The drum of a concrete mixer turns on two ball bearings under its floor. This part holds them to the drum. Datum: the underside of the raised floor, measured downward.

- Bearings 6206 (30 × 62 × 16 mm) lie at 7 to 23 mm and 57 to 73 mm. Their outer rings turn with the drum.
- The spindle's tip and its circlip reach 5 mm above the upper bearing.
- A sheet dish with a 70.1 mm hole surrounds the part at about 77 mm.
- The yoke's tube begins at 92 mm.
- Radial loads with the drum level: 8.3 kN on the upper bearing, 6.7 kN on the lower.
- The drum also hangs mouth down and must not slide off.
- The seats must be square to the drum, whose sheet warps when heated. 20,000 a year.

Two bearings in line want one bore, so the cup is a single piece of S355 tube, 70 mm outside and 84 mm long. It is welded to floor and dish. Weld heat would spoil finished seats, so they are bored to size afterwards, with the bowl clamped on its flange.

The outer rings turn against a load that stands still, and would creep if loose. The seats are therefore 61.98 mm, a press fit. Between them the bore is relieved to 62.6 mm, which shortens the pressed length.

At the top the bore narrows to 54 mm. This leaves a shoulder for the upper bearing and room for the spindle's tip. Below the lower bearing a 65 mm groove takes a 62 mm bore circlip. Shoulder and circlip hold the drum both ways.

The model, in CadQuery:

```python
"""Bearing cup. A tube with two seats for bearings 6206, welded under the bowl's floor and in the dish.

z points up from the axis on which the drum tilts; the underside of the raised floor is at z = -202.
"""

import cadquery as cq

CLIP_62 = (65, 2.15, 2, 7.3, 5.5, 8.1, 2.5)
B6206 = (30, 62, 16, 40.4)
BORE_UNDER = 0.02
RELIEF_DEEP = 0.3
BOSS_TOP = -292
SHIM_T, SHIMS = 1, 3  # under the spindle; none to six are fitted, to set how deep the drum's ring gear meshes. They lift the whole drum, not the seats in the cup: keep 3 here
COLLAR_L = 14
SPACER_L = 34
SPINDLE_Z = BOSS_TOP + SHIMS * SHIM_T
SEAT_LOW = SPINDLE_Z + COLLAR_L
SEAT_TOP = SEAT_LOW + 2 * B6206[2] + SPACER_L
CUP_D = 70
CUP_LOW = -286
CUP_TOP = -202
CUP_POCKET = 54

CUP_SEAT_R, CUP_RELIEF = (B6206[1] - BORE_UNDER) / 2, B6206[1] + 2 * RELIEF_DEEP
CUP_BORE = [(CUP_RELIEF / 2, CUP_LOW), (CUP_RELIEF / 2, SEAT_LOW - 1), (CUP_SEAT_R, SEAT_LOW - 1), (CUP_SEAT_R, SEAT_TOP), (CUP_POCKET / 2, SEAT_TOP)]
CUP_GROOVES = [(SEAT_LOW - CLIP_62[1], *CLIP_62[:2]), (SEAT_LOW + B6206[2], CUP_RELIEF, SPACER_L)]  # for the circlip; between the seats

cup = (
    cq.Workplane("XZ")
    .polyline([*CUP_BORE, (CUP_POCKET / 2, CUP_TOP), (CUP_D / 2, CUP_TOP), (CUP_D / 2, CUP_LOW)])
    .close()
    .revolve(360, (0, 0, 0), (0, 1, 0))
)
for z, floor, width in CUP_GROOVES:
    cup = cup.cut(cq.Workplane("XY", origin=(0, 0, z)).circle(floor / 2).extrude(width))

result = cup
```
